Job: clamp two small ball bearings in their collar, and carry a rubber stop disc in front of them. Take the front bearing's outer face as x = 0, forward positive.

The collar is threaded M20 x 0.5 and ends at x = 2.5. The bearing's outer ring has its land between 16 and 18.4 mm diameter. Its inner ring, 10.2 mm across, turns, and so does a 9.8 mm spacer that reaches into your part. The disc is 1 mm thick, lies against the collar's end and has to stay on when the piston leaves it.

The piston's rim comes back to x = 3.5. Its bore is 16.1 mm, and a ball nut stands inside it from x = 4.8. Expect 95 N of thrust. We build 3,000 a year; the fitter has hand tools only.

The face that presses on the bearing must be square to the thread, so it is turned outward in the same chucking, in stainless 303, and the ring is parted off at its other end.

The threaded part is 2.5 mm thick and ends flush with the collar, which gives the rubber disc one flat backing. The 11 mm bore clears the turning inner ring by 0.4 mm and the spacer by 0.6 mm a side.

In front, a 12.8 mm neck, 1.1 mm long, takes the disc, and a 14 mm head holds it on. The head ends at x = 4.2, inside the piston's bore and 0.6 mm short of the nut.

Two 1.6 mm holes on a 16 mm circle take a pin spanner; the disc covers them afterwards.

CAD program (build123d, mm):

```python
"""Retaining ring."""

import math
from build123d import *

EDGE = 0.3
RING_M = 20
RING_L = 2.5
RING_BORE = 11
RING_NECK_D, RING_HEAD_D, RING_HEAD_L = 12.8, 14, 0.6               # the rear stop snaps over this head
RING_HOLE_D, RING_HOLE_PCD = 1.6, 16        # for a pin spanner
STOP_SEAT_L = 1.1


def across(x):
    """The plane square to the screw at x, looking forward; its own x and y are y and z."""
    return Plane.YZ.offset(x)


def half_section(points):
    """Half a round piece's section, from (x, diameter) corners, for revolving about x."""
    with BuildSketch(mode=Mode.PRIVATE) as section:
        Polygon(*[(x, d / 2) for x, d in points], align=None)
    return section.sketch.faces()[0]


def drill(plane, spots, d, depth, mouth=0.0, point=0):
    """Holes into the face that the plane lies in, with a chamfered mouth and a drill's point of that angle."""
    r = d / 2
    tip = r / math.tan(math.radians(point / 2)) if point else 0
    rim = [(r, -mouth), (r + mouth, 0)] if mouth else [(r, 0)]
    with BuildPart(mode=Mode.PRIVATE) as tool:
        with BuildSketch(Plane.XZ) as section:
            Polygon((0, 0), (0, -depth - tip), (r, -depth), *rim, align=None)
        revolve(section.sketch, Axis.Z)
    return [plane.location * Pos(*spot) * tool.part for spot in spots]


head = RING_L + STOP_SEAT_L
end = head + RING_HEAD_L
with BuildPart() as ring:
    revolve(half_section([(0, RING_BORE), (0, RING_M - 2 * EDGE), (EDGE, RING_M), (RING_L - EDGE, RING_M), (RING_L, RING_M - 2 * EDGE), (RING_L, RING_NECK_D),
                          (head, RING_NECK_D), (head, RING_HEAD_D), (end - EDGE, RING_HEAD_D), (end, RING_HEAD_D - 2 * EDGE), (end, RING_BORE)]), Axis.X)
    add(drill(across(RING_L), [(s * RING_HOLE_PCD / 2, 0) for s in (-1, 1)], RING_HOLE_D, RING_L), mode=Mode.SUBTRACT)

result = ring.part
```
